Each heat-sealing head of a taping machine shifts sideways on a guide pin, so that its seal can be set to 0.1 mm. Design that pin. Positions run outward from the outer face of the head's mount.

- Mount: 12 mm thick, with a reamed 8 mm hole. The pin is fixed in it for good.
- Rail: its flat top lies 5.4 mm below the pin's axis and ends at the mount's inner face. The pin should rest on it there and so give the head its height.
- Slide: two dry bushes of 8 mm bore, at 3.5 to 13.5 and 29 to 39 mm. It moves up to 3 mm in and 1 mm out.
- Spring: 8.5 mm inside, fitted 10 mm long between the slide's end at 39 mm and an M5 nut 6 mm thick. It pushes with 16 to 28 N.

The running tape drags the head along the track with 47 N, acting 27 mm inside the datum. This pin alone takes that. Two per machine, 400 a year.

One turned piece can locate, guide and hold the spring. Its head is 10.8 mm across, twice the 5.4 mm from axis to rail, so it rests on the rail's top and sets the height without shims. The head is 2.5 mm thick and also stops the pin when it is pressed into the mount.

The next 12 mm measure 8.03 mm, a press fit in the reamed hole. From the mount's face outward the pin is 7.97 mm, which runs in the bushes with 0.03 mm of play.

That diameter ends in a shoulder at 49 mm, followed by an M5 thread with an undercut. The nut is tightened against the shoulder, so the spring's fitted length of 10 mm needs no adjusting and the nut cannot creep. The shoulder's outer edge has a 0.5 mm chamfer, because the pin enters the dry bushes with only 0.015 mm of room all round, and a sharp edge can shave their lining. That still leaves the nut a seat 6.97 mm across.

The drag bends the pin most at the inner bush: 47 N × 36 mm = 1.7 N m, or 34 MPa on 7.97 mm. Stainless 303 carries that, turns well and needs no coating that would upset the fits.

CAD program (build123d, mm):

```python
"""Long slide pin."""

from build123d import *

RELIEF = {4: (2.9, 1.5), 5: (3.7, 2), 10: (7.7, 2.5), 12: (9.4, 4)}  # DIN 76 thread undercuts: diameter, width
PRESSED_D = 8.03
RUNNING_D = 7.97
TAPE_Z = 175
TRACK_SLOT = 0.6
RAIL_T = 15
RAIL_TOP = TAPE_Z + TRACK_SLOT
SEAL_OUT = 1
MOUNT_V = RAIL_T + 12
SLIDE_V = (MOUNT_V + 3.5, 66)
SLIDE_EAR_V = 41
PIN_Z = 181
PIN_SPRING_L = 10
PIN_END_V = (84, 68)
PIN_HEAD_D = 2 * (PIN_Z - RAIL_TOP)
PIN_HEAD_T = 2.5
PIN_LEAD = 0.5  # the shoulder's chamfer, which leads the pin into the dry bushes
PIN_NUT_V = (SLIDE_V[1] + PIN_SPRING_L, SLIDE_EAR_V + SEAL_OUT)  # V runs outward from 27 inside the mount's outer face; the first value is this pin's nut, the second that of the head's other, shorter pin
CUT = Mode.SUBTRACT


def outline(*points):
    """A sketch through corners (u, v), or (u, v, radius) where one is rounded."""
    with BuildSketch(mode=Mode.PRIVATE) as sketch:
        with BuildLine():
            Polyline(*[p[:2] for p in points], close=True)
        make_face()
        for u, v, r in (p for p in points if len(p) == 3 and p[2]):
            fillet(sketch.vertices().sort_by_distance((u, v, 0))[0], r)
    return sketch.sketch


def turned(*points, mode=Mode.ADD):
    """Revolves a half section (r, z) about z."""
    add(revolve(Plane.XZ * outline(*points), Axis.Z, mode=Mode.PRIVATE), mode=mode)


def stepped(start, *steps, bore=0, edge=0.5, lead=0):
    """A turned piece along z from start, in steps (diameter, z where it ends), with both ends chamfered; lead chamfers the bore."""
    section, z = [], start
    for d, end in steps:
        section += [(d / 2, z), (d / 2, end)]
        z = end
    if edge:
        first, last = section[0][0], section[-1][0]
        section = [(first - edge, start), (first, start + edge), *section[1:-1], (last, z - edge), (last - edge, z)]
    mouths = [(bore / 2, z - lead), (bore / 2, start + lead)] if lead else []
    turned((bore / 2 + lead, start), *section, (bore / 2 + lead, z), *mouths)


def relief(m, shoulder, way):
    """The undercut between a shoulder and the thread that runs that way from it."""
    d, width = RELIEF[m]
    turned((d / 2, shoulder), (m / 2, shoulder), (m / 2, shoulder + way * width), (d / 2, shoulder + way * width), mode=CUT)


nut = PIN_NUT_V[0]
end = PIN_END_V[0]

root, shoulder = RAIL_T - MOUNT_V, nut - MOUNT_V
with BuildPart() as pin:
    stepped(root - PIN_HEAD_T, (PIN_HEAD_D, root), (PRESSED_D, 0), (RUNNING_D, shoulder), (5, end - MOUNT_V))
    relief(5, shoulder, 1)
    turned((RUNNING_D / 2 - PIN_LEAD, shoulder), (RUNNING_D / 2, shoulder - PIN_LEAD), (RUNNING_D / 2, shoulder), mode=CUT)

result = pin.part
```
